This pin joins the forked lower arm of a palletizing robot to its forearm and, behind the fork, to a levelling plate. All depths run from the fork's front seat.

- Seat: in a recess of 112 mm diameter and 12 mm depth, with six M5 threads on a 96 mm circle. A 4 mm cover, held at its centre by one M5 screw, must fit above the pin.
- Front bush, 72 mm bore: 0 to 25. Seal lip for 72 mm: 28 to 36.
- Forearm's taper rollers, 60 mm bore: 37 to 60 and 126 to 149, with a ring and shim between.
- Sleeve, 60 mm bore: 149 to 213. The rear bush holds it from 173 to 198.
- Plate's taper rollers, 60 mm bore: 213 to 267.
- Locknut M60 × 2, 14 mm wide, from 267. A cap's floor lies at 284.5.
- Worst load: 160 kN in a crash, shared by the forearm's bearings.
- The pin goes in by hand and can be drawn from the front. 200 a year.

One nut has to clamp four bearings, and the pin must still slide in from the front. So it steps down once, from 71.98 mm to 59.98 mm at a depth of 37. The large part fills the front bush and carries the seal. Its shoulder takes the nut's thrust through all the rings and the sleeve.

A taper roller's bore may be up to 0.015 mm under 60, so a pin of a full 60.00 mm would not surely go in by hand. The seat from 37 to 263 is therefore ground to 59.965 to 59.98 mm, which leaves 0.005 to 0.035 mm of play in the bearings. The model shows the upper limit. The M60 thread has to pass the bearings too: cut to 6g, it is at most 59.962 mm across.

In a crash each forearm bearing passes on 80 kN. The rear bush answers with about 75 kN, 48 mm from the nearer bearing's middle. That is 3.6 kN·m on 60 mm, or 170 MPa. Heat-treated 42CrMo4 bears this with a wide margin.

The pin is turned on a centre from treated bar, and its seats are ground. A 4 mm relief before the thread lets the wheel run out. The 110 mm head is 8 mm thick, which leaves the cover its 4 mm. Six countersunk screws keep it from turning. The M5 thread in its middle holds the cover and also draws the pin.

The model, in build123d:

```python
"""Elbow pin. Z = 0 is the fork's front seat, and depths run toward -Z.
ELBOW_FORK and FORE give places from the arm's middle plane, 93 behind that seat."""

import math
from types import SimpleNamespace as Sizes
from build123d import *

def polar(radius, angle, about=(0, 0)):
    return (about[0] + radius * math.cos(math.radians(angle)), about[1] + radius * math.sin(math.radians(angle)))


def bolt_circle(d, count, start=0, about=(0, 0)):
    return [polar(d / 2, start + 360 * k / count, about) for k in range(count)]


LEAD_IN = 1
CLOSE = 0.02
FINE_PITCH = 1.5
PITCH = {3: 0.5, 4: 0.7, 5: 0.8, 6: 1, 8: 1.25, 10: 1.5, 12: 1.75, 16: 2, 20: 2.5}
CORE = {3: 2.5, 4: 3.3, 5: 4.2, 6: 5, 8: 6.8, 10: 8.5, 12: 10.2, 16: 14, 20: 17.5}
CLEAR = {3: 3.4, 4: 4.5, 5: 5.5, 6: 6.6, 8: 9, 10: 11, 12: 13.5, 16: 17.5, 20: 22}
COUNTERSINK = 2.24  # ISO 10642, times d
ELBOW_FORK = Sizes(d=60, outer=95, wide=23, cup=17.5, between=66, land=72, neck=86, nut=(80, 14), pitch=2, head=110, screws=bolt_circle(96, 6), seat=93, sleeve_to=120, nut_at=174, bush=(80, 25))
SEAL_W = 8
PIN_HEAD_T = 8
PIN_END = 2.5
RELIEF_W = 4
FORE = Sizes(half=65, wall=16, nose=68, tube=124, slot=48, solid_to=-590, hatch=(110, 56), hatches=[(330, 196, -15), (1040, 0, -13)], hatch_screws=[(-68, 0), (68, 0)])
UP = (Align.CENTER, Align.CENTER, Align.MIN)


def chamfered(profile):
    """The corners (r, z) of a half section given as (diameter, z) or (diameter, z, chamfer)."""
    points, out = [Vector(p[0] / 2, p[1]) for p in profile], []
    for k, (corner, given) in enumerate(zip(points, profile)):
        sides = (points[k - 1], points[(k + 1) % len(points)])
        out += [corner + (side - corner).normalized() * given[2] for side in sides] if len(given) > 2 else [corner]
    return [(p.X, p.Y) for p in out]


def half_section(profile):
    return Face(Wire.make_polygon([(r, 0, z) for r, z in chamfered(profile)]))


def turned(profile, at=Location(), mode=Mode.ADD):
    """Revolves a half section about the Z axis of at."""
    revolve(at * half_section(profile), Axis.Z.located(at), mode=mode)


def holes(spots, d, z0, z1, plane=Plane.XY):
    """Round holes at spots, from z0 to z1 along the plane's normal."""
    with Locations(plane), Locations(*[(x, y, min(z0, z1)) for x, y in spots]):
        Cylinder(d / 2, abs(z1 - z0), align=UP, mode=Mode.SUBTRACT)


def tapped(spots, d, z0, z1, plane=Plane.XY, fine=False, beyond=3):
    """Blind threads from the face at z0 to z1, drilled some pitches beyond."""
    pitch, core = (FINE_PITCH, d - FINE_PITCH) if fine else (PITCH[d], CORE[d])
    holes(spots, d, z0, z1, plane)
    holes(spots, core, z1, z1 + math.copysign(beyond * pitch, z1 - z0), plane)


def countersunk(spots, d, z0, z1, plane=Plane.XY):
    """Clearance holes from z0 to z1, countersunk at z0."""
    cone = z0 + math.copysign((COUNTERSINK * d - CLEAR[d]) / 2, z1 - z0)
    for spot in spots:
        turned([(0, z0), (COUNTERSINK * d, z0), (CLEAR[d], cone), (CLEAR[d], z1), (0, z1)], plane.location * Pos(*spot), Mode.SUBTRACT)


def threaded_end(kit, shank, nut_at):
    """From the bearing seat over the relief and the locknut's thread to the end of a pin."""
    root, end = kit.d - 1.6 * kit.pitch, -nut_at - kit.nut[1] - PIN_END
    return [(shank, RELIEF_W - nut_at), (root, RELIEF_W - nut_at), (root, -nut_at), (kit.d, -nut_at), (kit.d, end, kit.pitch), (0, end)]


BEARING_FACE = FORE.half - LEAD_IN - SEAL_W  # outer face of the forearm's bearings


def fork_pin_profile(fork, stock=0):
    """It slides in by hand: d, the bearings' seat, is drawn at its upper limit."""
    land, d, step = fork.land - CLOSE + 2 * stock, fork.d - CLOSE + 2 * stock, BEARING_FACE - fork.seat
    return [(0, PIN_HEAD_T), (fork.head, PIN_HEAD_T, LEAD_IN), (fork.head, 0), (land, 0), (land, step, LEAD_IN + stock), (d, step), *threaded_end(fork, d, fork.seat + fork.nut_at)]


profile = fork_pin_profile(ELBOW_FORK)
screws = ELBOW_FORK.screws
plugged = True

with BuildPart() as pin:
    turned(profile)
    countersunk(screws, 5, PIN_HEAD_T, 0)
    if plugged:
        tapped([(0, 0)], 5, PIN_HEAD_T, PIN_HEAD_T - 14)

result = pin.part
```
